Two satellite antennas stand above a rover's body, each on a post: 200 posts a year.

Datum: the top of the post's foot, a welded-on aluminium plate 80 mm across the rover and 26 along it, with a 14 mm cable hole in its middle. The antenna's cap rests on the post at 127.5 mm. We will cut the cap's plug to suit your bore; it goes 16 mm in and has two M4 threads, 23 mm apart across the rover and 8 mm down, reached from the side of the electronics box.

The antenna's cable, with its small plug on, runs down inside. On the box side a housing stands 19 mm from the post's centre line, up to 101 mm high.

People will steady the rover by the antenna: allow 100 N along the rover at 178 mm. The antenna must not sway. Sun and rain.

The housing leaves little depth along the rover, while the two screws need width across it. A rectangular tube suits both, and hides the cable: 40 × 20 × 2 mm in 6063-T6, a stock section that welds well to the foot. With its long side across the rover it clears the housing by 9 mm.

The push acts across the thin side. 100 N at 178 mm is 17.8 N m, and the section's modulus that way is about 1440 mm³, so the stress at the weld is 12 MPa. That is low even for metal softened by welding, and such a short post hardly sways.

Making it takes a saw cut at 127.5 mm and two 4.5 mm holes, drilled through the wall on the box side only, so the outer face stays closed to rain. It is powder-coated after welding.

The model, in build123d:

```python
"""Mast. Its +y faces away from the box. z is the height above the ground: the top of the foot, the brief's datum, lies at z = 412.5."""

from build123d import *

LEFT, RIGHT = SIDES = (-1, 1)
CLEARANCE = {3: 3.4, 4: 4.5, 5: 5.5, 6: 6.6, 8: 9}  # screw: its hole
TOP_Z = 405
PANEL_T = 1.5
DECK_Z = TOP_Z + PANEL_T
MAST = (40, 20)
MAST_WALL = 2
MAST_TOP_Z = 540
FOOT = (80, 26, 6)
MAST_SCREW_PITCH = 23
MAST_SCREW_DROP = 8


def at(x, y, z, way=(0, 0, 1), ahead=None):
    """A place whose z points along way and whose x points ahead."""
    return Location(Plane((x, y, z), x_dir=ahead, z_dir=way))


with BuildPart() as mast:
    with BuildSketch(Plane.XY.offset(DECK_Z + FOOT[2])):
        Rectangle(*MAST)
        Rectangle(MAST[0] - 2 * MAST_WALL, MAST[1] - 2 * MAST_WALL, mode=Mode.SUBTRACT)
    extrude(amount=MAST_TOP_Z - DECK_Z - FOOT[2])
    with Locations(*[at(s * MAST_SCREW_PITCH / 2, -MAST[1] / 2, MAST_TOP_Z - MAST_SCREW_DROP, (0, -1, 0)) for s in SIDES]):
        Hole(CLEARANCE[4] / 2, MAST_WALL)

result = mast.part
```
